Please draw the shelf that carries an evaporator, its blower and a tank inside a tower. Datum: evaporator axis, shelf top.

- Four uprights with inner faces at y ±245; M6 threads at x ±120, 22 mm below datum.
- Evaporator: 194 mm foot, 40 mm air bore, six M6 screws from below on radius 78.5, first at 30 degrees.
- Blower, hung beneath: four M4 screws at x -28 and 18, y ±41.
- Drip tray: covers x below -126, and y 119 to 212 as far as x 102. Two posts at x -198, y ±229, M4 from below.
- Casing inside faces at ±270.

Evaporator and blower weigh 14 kg. The full tank and tray weigh 8 kg, spread along y at x -192. Allow 3 g for kerbs. 850 m³/h of room air must rise past the shelf. 150 a year.

The shelf is a bridge between two pairs of uprights, so I fold it from one 4 mm sheet of 5052 aluminium. The front and rear edges turn down 34 mm. They stiffen the plate along x, though not across its span from front to rear, and give upright faces for the M6 screws.

Air needs a way up where neither tray nor evaporator stands. That leaves a 280 × 100 mm window in front and a 76 × 100 mm one at the rear, together 0.035 m², or under 7 m/s even without the gap beside the plate. Their corners have 20 mm radii.

The front window is the weak section, with 175 mm of plate left beside it. At 3 g the two loads put about 37 N m there: 37,000 / (175 × 16 / 6) is about 80 MPa, half of the yield of some 160 MPa.

The plate runs from x -250 to 205, inside the casing. Holes close to the bends are drilled in a jig after folding, since bending would pull them out of shape.

The model, in build123d:

```python
"""Shelf. x and y start at the evaporator's axis; z starts at the ground, so the shelf's top, the datum for heights, is at z 703."""

import math
import re
from build123d import *

HALF = 272
CHASSIS_Z = 129
CHASSIS_T = 15
FLOOR_Z = CHASSIS_Z + CHASSIS_T
SHEET, THIN, THICK = 2, 1.5, 3  # aluminium sheet
CASING_Z = 400
INSIDE = HALF - SHEET
PARTITION_Z, PARTITION_T = CASING_Z, 6
PARTITION_TOP = PARTITION_Z + PARTITION_T
DECK_TOP = 912
DECK_T = 10
DECK_Z = DECK_TOP - DECK_T
UPRIGHT = 25
UPRIGHT_X = 120
UPRIGHT_Y = INSIDE - UPRIGHT / 2
SHELF_TOP, SHELF_T, SHELF_X, SHELF_HALF = 703, 4, (-250, 205), INSIDE - UPRIGHT  # carries the evaporator over a kerb
SHELF_Z = SHELF_TOP - SHELF_T
SHELF_WAYS = ((30, -165, 280), (152, 165, 76))  # air passes the shelf in front and at the rear: x, y, length
SOCKET_HALF = 112
SOCKET_Z = 200
SERVICE_Z = 812
SERVICE_HOLES = (160, 156)
CHAMBER_X, CHAMBER_Y, CHAMBER_T, CHAMBER_H = 176, 196, 4, PARTITION_Z - FLOOR_Z
CHAMBER_POST = (CHAMBER_X - UPRIGHT / 2, CHAMBER_Y - CHAMBER_T - UPRIGHT / 2)
WALL_ROWS = (40, CHAMBER_H / 2, CHAMBER_H - 40)
STRAP_X = 267.5
WELL_Z = 320
WELL_RIM_R = 190
RING_T = 1
VALVE_Y = 104
PIN_X = 7
PIN_Z = 176
FLAP_LEAN = 30
FLAP_SWING = 25
KNUCKLE_R = 2.05
STOP_D = 8
STOP_AT = 55
PURGE_Z = 276
PURGE_T = 25
PURGE_HOLES = 50
BRIDGE_Z = 499
BRIDGE_Y = 205
BLOWER_FLANGE = 4
INSULATOR_T = 6
BASE_T = 12
LID_T = 12
AIR_D = 40
BASE_Z = SHELF_TOP + INSULATOR_T
BLOCK_Z = BASE_Z + BASE_T
BLOCK_H = 193
BOLT_R = 78.5
LID_Z = BLOCK_Z + BLOCK_H
FOOT_Z = LID_Z + LID_T
FOOT_T = 10
FOOT_BOLT_R = 58
MANIFOLD_Z = FOOT_Z + 34
MANIFOLD_D = 80
MANIFOLD_H = 42
MANIFOLD_ROOF = 10
TRAY_H = 82
TRAY_POST = (-198, 229)
TRAY_TOP = SHELF_TOP + TRAY_H
PUMP_AT = (62, 182, 870)
PUMP_T = 28
RACE_R = 18
METER_X = -10
BRACKET_X = (-30, 30, 96)
SPLITTER_AT = (-62, 150)
SPLITTER_HOLES = 48
PANEL_X = -166
PANEL_HALF = 236
RAIL_Z, RAIL_Y, LANE_Z = (610, 496), ((-210, 210), (75, 210)), 553  # rails EN 60715 35 x 7.5
HOUSING = (440, 246, 85)
HOUSING_T = 1.8
HOUSING_SCREW = 9
TAPE_GAP = 2
BOARD_T, STANDOFF_L = 1.6, 10
DRIVER_HOLES = (100, 70)
DRIVER_Y = -150
SENSOR_Y = 260
SENSOR_Z = 310
SENSOR_HALF = 60
SENSOR_HOLES = (80, 36)
GLAND_Y = 232
GLAND_X = {"remote": 85, "cell": 108, "humidity": 131}
WALL = 4
COLLAR_FRONT = -160
LEDGE_Z = 997
LEDGE_SLOPE = 10
DOCK_Y = -284
HOOK_X = 80
HOOK_V = -85
KEEPER = (80, 50, 20)
KEEPER_POCKET = (52, 38, 14)
POST = (236, -225)
PILLAR_AT = 96
NECK_SCREW_R = 93
NECK_R = 105
NECK_Z = 1030
LUG_Z = 1137
HEAD_Z = 1196
SPIDER_Z = 1342
ROD_R = 117
LECTERN_Z = 93
LECTERN_FRONT = -400
LECTERN_BACK = -290
PRINTER_Z = 929
PRINTER_HOLES = 75
BADGE_Z = 817
DISH_DEPTH = 3
HATCH_Z, HATCH_CUT = 835, (120, 130)
LOCKER_Z = 462
LOCKER_CUT = (200, 220)
WEIGHT_Y = -300
UP, DOWN, LEFT, RIGHT, FRONT, REAR = (0, 0, 1), (0, 0, -1), (-1, 0, 0), (1, 0, 0), (0, -1, 0), (0, 1, 0)
BOTH = (1, -1)
HANG = (Align.CENTER, Align.CENTER, Align.MAX)


def polar(radius, degrees):
    return radius * math.cos(math.radians(degrees)), radius * math.sin(math.radians(degrees))


def spots(points, way=UP):
    """Places whose z axis points that way."""
    return [Plane(point, z_dir=way).location for point in points]


def four(x, y, z):
    return [(a * x, b * y, z) for a in BOTH for b in BOTH]


def ring(radius, z, count, first=0):
    return [(*polar(radius, first + 360 * k / count), z) for k in range(count)]


def opposed(places):
    """These places, then the same on the other side of the machine."""
    return [Rot(0, 0, turn) * place for turn in (0, 180) for place in places]


def corners_on(plane, size, z=0):
    return [plane.location * Pos(point) for point in four(size[0] / 2, size[1] / 2, z)]


def flap_plane(swing=0):
    """About the right flap's pin: x along the pin, y up the flap, z toward its seat."""
    return Plane((PIN_X, 0, PIN_Z), REAR, (polar(1, swing - FLAP_LEAN)[0], 0, polar(1, swing - FLAP_LEAN)[1]))


LEDGE = Plane((0, COLLAR_FRONT, LEDGE_Z), RIGHT, (0, *polar(1, 90 + LEDGE_SLOPE)))
PRINTER_FACE = Plane((0, LECTERN_FRONT + DISH_DEPTH, PRINTER_Z), RIGHT, FRONT)
BADGE_FACE = Plane((0, LECTERN_FRONT + DISH_DEPTH, BADGE_Z), RIGHT, FRONT)
HATCH_FACE = Plane((0, LECTERN_BACK, HATCH_Z), LEFT, REAR)
LOCKER_FACE = Plane((0, LECTERN_BACK, LOCKER_Z), LEFT, REAR)
DRIVER_FACE = Plane((PANEL_X + SHEET - STANDOFF_L, DRIVER_Y, RAIL_Z[1]), FRONT, LEFT)
SENSOR_FACE = Plane((0, SENSOR_Y, SENSOR_Z), RIGHT, REAR)
HOUSING_FACE = Plane((PANEL_X - TAPE_GAP, 0, LANE_Z), FRONT, LEFT)
SERVICE_FACE = Plane((0, HALF + SHEET, SERVICE_Z), LEFT, REAR)
PUMP_FACE = Plane((PUMP_AT[0], PUMP_AT[1] - PUMP_T / 2, PUMP_AT[2]), RIGHT, REAR)
PURGE_FACE = Plane((0, -VALVE_Y - SHEET, PURGE_Z), RIGHT, FRONT)
DELIVERY_Z = PUMP_AT[2] + RACE_R
BRACKET_Y = PUMP_FACE.origin.Y - SHEET
METER = Plane((METER_X, PUMP_FACE.origin.Y, DELIVERY_Z), RIGHT, REAR).location
QUARTERS = [Rot(0, 0, 90 * k) for k in range(4)]
STOP_X, _, STOP_Z = flap_plane(FLAP_SWING).from_local_coords((0, STOP_AT, KNUCKLE_R - STOP_D / 2))
LUG_R = NECK_R - SHEET - 0.4
HOOKS = [LEDGE.location * Pos(side * HOOK_X, HOOK_V) for side in BOTH]
KEEPERS = [hook * Pos(0, KEEPER_POCKET[1] / 2 - 1, -WALL) for hook in HOOKS]
EIGHTHS = [turn * Rot(0, 0, 45) for turn in QUARTERS]
STAY_Z = MANIFOLD_Z + MANIFOLD_H - MANIFOLD_ROOF / 2
FIX = {
    "Post foot screw": ("ISO10642 M8x30", spots(four(*CHAMBER_POST, CHASSIS_Z), DOWN)),
    "Post top screw": ("ISO7380 M8x20", spots(four(*CHAMBER_POST, PARTITION_TOP))),
    "Wall screw": ("ISO10642 M4x12", opposed(spots([(side * CHAMBER_POST[0], CHAMBER_Y, FLOOR_Z + z) for side in BOTH for z in WALL_ROWS], REAR))),
    "Socket plate screw": ("ISO7380 M5x12", spots([(x, 250, FLOOR_Z + SHEET) for x in (-85, 85)])),
    "Well screw": ("ISO7380 M5x8", spots(ring(WELL_RIM_R - 9, PARTITION_TOP + THIN, 8, 22.5))),
    "Valve screw": ("ISO7380 M5x12", spots(four(109, 45, WELL_Z + THIN + RING_T))),
    "Stop rod screw": ("ISO7380 M4x10", opposed(spots([(side * STOP_X, VALVE_Y + SHEET, STOP_Z) for side in BOTH], REAR))),
    "Purge fan stud": ("STUD M4x35", corners_on(PURGE_FACE, (PURGE_HOLES, PURGE_HOLES), -SHEET)),
    "Purge fan nut": ("ISO10511 M4", corners_on(PURGE_FACE, (PURGE_HOLES, PURGE_HOLES), PURGE_T)),
    "Aeration fan screw": ("ISO7380 M6x12", spots(ring(38, BRIDGE_Z + THICK, 4, 45))),
    "Bridge screw": ("ISO7380 M5x10", spots(four(40, BRIDGE_Y + 20, PARTITION_TOP + THICK))),
    "Upright screw": ("ISO4762 M6x20", spots(four(UPRIGHT_X, UPRIGHT_Y, PARTITION_Z), DOWN)),
    "Deck screw": ("ISO10642 M6x20", spots(four(UPRIGHT_X, UPRIGHT_Y, DECK_TOP))),
    "Shelf screw": ("ISO7380 M6x16", opposed(spots([(side * UPRIGHT_X, SHELF_HALF - SHELF_T, SHELF_Z - 18) for side in BOTH], FRONT))),
    "Block screw": ("ISO4762 M6x30", spots(ring(BOLT_R, SHELF_Z, 6, 30), DOWN)),
    "Lid screw": ("ISO4762 M6x25", spots(ring(BOLT_R, LID_Z + LID_T, 6, 30))),
    "Manifold screw": ("ISO4762 M5x16", spots(ring(FOOT_BOLT_R, FOOT_Z + FOOT_T, 6, 30))),
    "Stay screw": ("ISO7380 M4x8", [turn * spots([(MANIFOLD_D / 2 + SHEET, 0, STAY_Z)], RIGHT)[0] for turn in EIGHTHS]),
    "Blower screw": ("ISO4762 M4x20", spots([(x, side * 41, SHELF_Z - BLOWER_FLANGE) for x in (-28, 18) for side in BOTH], DOWN)),  # a long driver passes the motor; the flange is bedded in silicone
    "Panel screw": ("ISO7380 M5x8", spots([(PANEL_X + 17, side * (PANEL_HALF - 10), PARTITION_TOP + SHEET) for side in BOTH])),
    "Tank screw": ("ISO7380 M4x12", spots([(TRAY_POST[0], side * TRAY_POST[1], TRAY_TOP + THIN) for side in BOTH])),
    "Tray post screw": ("ISO7380 M4x16", spots([(TRAY_POST[0], side * TRAY_POST[1], SHELF_Z - SHEET) for side in BOTH], DOWN)),
    "Housing screw": ("ISO7380 M4x8", [HOUSING_FACE.location * Pos(k * (HOUSING[0] / 2 + HOUSING_SCREW) / 3, side * (HOUSING[1] / 2 + HOUSING_SCREW), HOUSING_T) for k in (-3, -1, 1, 3) for side in BOTH]
                      + [HOUSING_FACE.location * Pos(side * (HOUSING[0] / 2 + HOUSING_SCREW), 0, HOUSING_T) for side in BOTH]),
    "Rail screw": ("ISO7380 M4x8", spots([(PANEL_X - 1, y, z) for z, ends in zip(RAIL_Z, RAIL_Y) for y in (ends[0] + 10, ends[1] - 10)], LEFT)),
    "Driver board screw": ("ISO7380 M3x8", corners_on(DRIVER_FACE, DRIVER_HOLES, BOARD_T)),
    "Sensor board screw": ("ISO7380 M3x8", corners_on(SENSOR_FACE, SENSOR_HOLES, BOARD_T)),
    "Sensor screw": ("ISO7380 M5x8", spots([(side * (SENSOR_HALF + 13), HALF, SENSOR_Z) for side in BOTH], REAR)),
    "Bracket screw": ("ISO7380 M5x8", spots([(x, BRACKET_Y - 15, DECK_Z - SHEET) for x in (BRACKET_X[0] + 14, BRACKET_X[2] - 14)], DOWN)),
    "Splitter screw": ("ISO7380 M4x10", spots([(SPLITTER_AT[0] + side * SPLITTER_HOLES / 2, SPLITTER_AT[1], DECK_Z - 4) for side in BOTH], DOWN)),
    "Meter screw": ("ISO7380 M3x8", [METER * Pos(side * 9, 11, -SHEET) * Rot(180, 0, 0) for side in BOTH]),
    "Service screw": ("ISO7380 M4x8", corners_on(SERVICE_FACE, SERVICE_HOLES, THIN)),
    "Pump screw": ("ISO4762 M4x35", [PUMP_FACE.location * Pos(x, y, PUMP_T) for x, y in ((25, -19), (-25, 25))]),
    "Pillar foot screw": ("ISO7380 M6x20", spots(four(PILLAR_AT, PILLAR_AT, DECK_Z), DOWN)),
    "Pillar top screw": ("ISO7380 M6x16", spots(four(PILLAR_AT, PILLAR_AT, NECK_Z))),
    "Neck screw": ("ISO7380 M5x8", spots(ring(NECK_SCREW_R, NECK_Z + SHEET, 4, 45))),
    "Cover screw": ("ISO7380 M5x16", spots(four(200, 150, DECK_Z), DOWN)),
    "Collar screw": ("ISO7380 M5x16", spots(four(128, 70, DECK_Z), DOWN)),
    "Keeper screw": ("ISO10642 M4x16", [keeper * Pos(side * (KEEPER[0] / 2 - 7), 0, WALL) for keeper in KEEPERS for side in BOTH]),
    "Handle washer": ("ISO7089 M12", spots([(side * POST[0], POST[1], DECK_Z) for side in BOTH], DOWN)),
    "Handle bolt": ("ISO4017 M12x35", spots([(side * POST[0], POST[1], DECK_Z - 2.5) for side in BOTH], DOWN)),
    "Casing screw": ("ISO7380 M5x12", opposed(spots([(side * UPRIGHT_X, HALF, z) for side in BOTH for z in (465, 865)], REAR))),
    "Dock screw": ("ISO7380 M5x25", spots([(side * UPRIGHT_X, DOCK_Y - 1, z) for side in BOTH for z in (520, 810)], FRONT)),
    "Rear screw": ("ISO7380 M5x16", spots([(side * UPRIGHT_X, HALF + SHEET, z) for side in BOTH for z in (520, 810)], REAR)),
    "Rear foot screw": ("ISO7380 M5x8", spots([(side * (SOCKET_HALF - 12), HALF + SHEET, SOCKET_Z) for side in BOTH], REAR)),
    "Strap screw": ("ISO7380 M5x12", opposed(spots([(STRAP_X + SHEET, side * 18, CHASSIS_Z + CHASSIS_T / 2) for side in BOTH], RIGHT))),
    "Lug screw": ("ISO7380 M4x8", [turn * spots([(NECK_R, 0, LUG_Z)], RIGHT)[0] for turn in QUARTERS + EIGHTHS]),
    "Head screw": ("ISO7380 M5x10", spots(ring(136, HEAD_Z - 2 * SHEET, 4), DOWN)),
    "Rod foot screw": ("ISO7380 M4x12", spots(ring(ROD_R, HEAD_Z - 2 * SHEET, 4, 45), DOWN)),
    "Rod top screw": ("ISO7380 M4x10", spots(ring(ROD_R, SPIDER_Z + THICK, 4, 45))),
    "Head fan screw": ("ISO7380 M4x10", spots(ring(29, SPIDER_Z + THICK, 4, 45))),
    "Hook screw": ("TAPPING 4.2x13", [hook * Pos(side * 10, 15, WALL) for hook in HOOKS for side in BOTH]),
    "Printer screw": ("ISO7380 M3x8", corners_on(PRINTER_FACE, (PRINTER_HOLES, PRINTER_HOLES), 3)),
    "Hatch screw": ("ISO7380 M3x6", [corner for face, cut in ((HATCH_FACE, HATCH_CUT), (LOCKER_FACE, LOCKER_CUT)) for corner in corners_on(face, (cut[0] + 18, cut[1] + 18), THIN)]),
    "Weight screw": ("ISO10642 M4x12", spots([(side * 70, WEIGHT_Y, LECTERN_Z) for side in BOTH], DOWN)),
    "Badge nut": ("ISO10511 M4", spots([(side * 25, BADGE_FACE.origin.Y + WALL, BADGE_Z) for side in BOTH], REAR)),
    "Earth stud": ("STUD M5x16", spots([(PANEL_X + SHEET, 195, LANE_Z)], LEFT) + spots([(PANEL_X, 205, 664)], RIGHT) + spots([(-25, 250, FLOOR_Z), (-NECK_SCREW_R, 0, NECK_Z)])
                   + opposed(spots([(141, HALF, 620)], FRONT))),
    "Rear earth stud": ("STUD M5x16", spots([(0, HALF + SHEET, 620)], FRONT)),
    "Earth screw": ("ISO7380 M5x8", spots([(25, 222, FLOOR_Z)]) + spots([(-100, -215, DECK_Z)], DOWN)),
    "Mains gland": ("GLAND M16", spots([(-85, 226, PARTITION_TOP)])),
    "Signal gland": ("GLAND M12", spots([(x, GLAND_Y, PARTITION_TOP) for x in GLAND_X.values()] + [(-152, -138, PARTITION_TOP), (-122, 218, PARTITION_TOP)])),
    "Bumper": ("FOOT 20x8", spots([(side * 100, -CHAMBER_Y, FLOOR_Z + 22) for side in BOTH], REAR)),
}
FIX["Earth nut"] = ("ISO10511 M5", [stud * Pos(0, 0, SHEET) for name in ("Earth stud", "Rear earth stud") for stud in FIX[name][1]])
FIX |= {  # pressed into the far face of the sheet that a screw reaches
    name: (standard, [place * Pos(0, 0, -grip) * Rot(180, 0, 0) for place in FIX[screw][1]]) for name, standard, screw, grip in [
        ("Valve nut", "CLINCH M5", "Valve screw", RING_T + 2 * THIN + SHEET),
        ("Service nut", "CLINCH M4", "Service screw", THIN + SHEET),
        ("Rail nut", "CLINCH M4", "Rail screw", 1 + SHEET),
        ("Sensor nut", "CLINCH M5", "Sensor screw", SHEET + THIN),
        ("Pump nut", "CLINCH M4", "Pump screw", PUMP_T + SHEET),
        ("Rear foot nut", "CLINCH M5", "Rear foot screw", 2 * SHEET),
        ("Lug nut", "CLINCH M4", "Lug screw", NECK_R - LUG_R + SHEET)]}
FIX |= {  # set into a shell or sheet under the screw
    name: (standard, [place * Pos(0, 0, -grip) for place in FIX[screw][1]]) for name, standard, screw, grip in [
        ("Cover insert", "INSERT M5x6", "Cover screw", DECK_T),
        ("Collar insert", "INSERT M5x6", "Collar screw", DECK_T),
        ("Head insert", "INSERT M5x6", "Head screw", 2 * SHEET),
        ("Printer insert", "INSERT M3x4", "Printer screw", 3),
        ("Hatch insert", "INSERT M3x4", "Hatch screw", THIN),
        ("Housing standoff", "STANDOFF M4x4", "Housing screw", HOUSING_T + TAPE_GAP + SHEET),
        ("Driver standoff", "STANDOFF M3x10", "Driver board screw", BOARD_T + STANDOFF_L),
        ("Sensor standoff", "STANDOFF M3x10", "Sensor board screw", BOARD_T + STANDOFF_L)]}
CLEARANCE = {3: 3.4, 4: 4.5, 5: 5.5, 6: 6.6, 8: 9, 12: 13.5}


def places(*names):
    return [place for name in names for place in FIX[name][1]]


def size(name):
    """Thread diameter, and length if it has one."""
    return [float(n) for n in re.findall(r"[\d.]+", FIX[name][0].split()[1])]


def outline(corners, plane=Plane.XY, inset=0):
    """A sketch through corners (u, v) or (u, v, radius), drawn in by inset."""
    with BuildSketch() as sketch:
        Polygon(*[corner[:2] for corner in corners], align=None)
        for corner in corners:
            if corner[2:] and corner[2]:
                fillet(sketch.vertices().sort_by_distance((*corner[:2], 0))[0], corner[2])
        if inset:
            offset(amount=-inset, kind=Kind.INTERSECTION)
    return plane * sketch.sketch


def folded(path, thickness, plane):
    """The section of a bent sheet that lies left of path; a corner's third number is its inside radius, else one thickness."""
    points = [Vector(*corner[:2]) for corner in path]
    ways = [(b - a).normalized() for a, b in zip(points, points[1:])]
    near, far = [], []
    for corner, point, before, after in zip(path, points, ways[:1] + ways, ways + ways[-1:]):
        radius, turn = corner[2] if corner[2:] else thickness, before.cross(after).Z
        other = point + Vector(UP).cross(before + after) * (thickness / (1 + before.dot(after)))
        bent = abs(turn) > 1e-6
        near.append((point.X, point.Y, bent * (radius + thickness * (turn > 0))))
        far.append((other.X, other.Y, bent * (radius + thickness * (turn < 0))))
    return outline(near + far[::-1], plane)


def mirrored(half):
    """A path symmetric about its v axis, from its right half."""
    return [(-u, *rest) for u, *rest in half[::-1] if u] + half


def holes(where, diameter, depth=12):
    """Holes from just above each place, down its z axis."""
    with Locations(*[place * Pos(0, 0, 1) for place in where]):
        Cylinder(diameter / 2, depth + 1, align=HANG, mode=Mode.SUBTRACT)


def clear_for(*names):
    for name in names:
        holes(places(name), CLEARANCE[size(name)[0]], size(name)[1])


def window(where, width, height, radius, depth=10):
    with BuildSketch(*[Plane(place) for place in where]) as opening:
        RectangleRounded(width, height, radius)
    extrude(opening.sketch, depth, both=True, mode=Mode.SUBTRACT)


with BuildPart() as shelf:
    section = folded(mirrored([(SHELF_HALF, SHELF_TOP), (SHELF_HALF, SHELF_Z - 30)])[::-1], SHELF_T, Plane.YZ.offset(SHELF_X[0]))
    extrude(section, SHELF_X[1] - SHELF_X[0], dir=RIGHT)
    holes([Pos(0, 0, SHELF_TOP)], AIR_D)
    for x, y, length in SHELF_WAYS:
        window([Pos(x, y, SHELF_TOP)], length, 100, 20)
    clear_for("Shelf screw", "Block screw", "Blower screw", "Tray post screw")

result = shelf.part
```
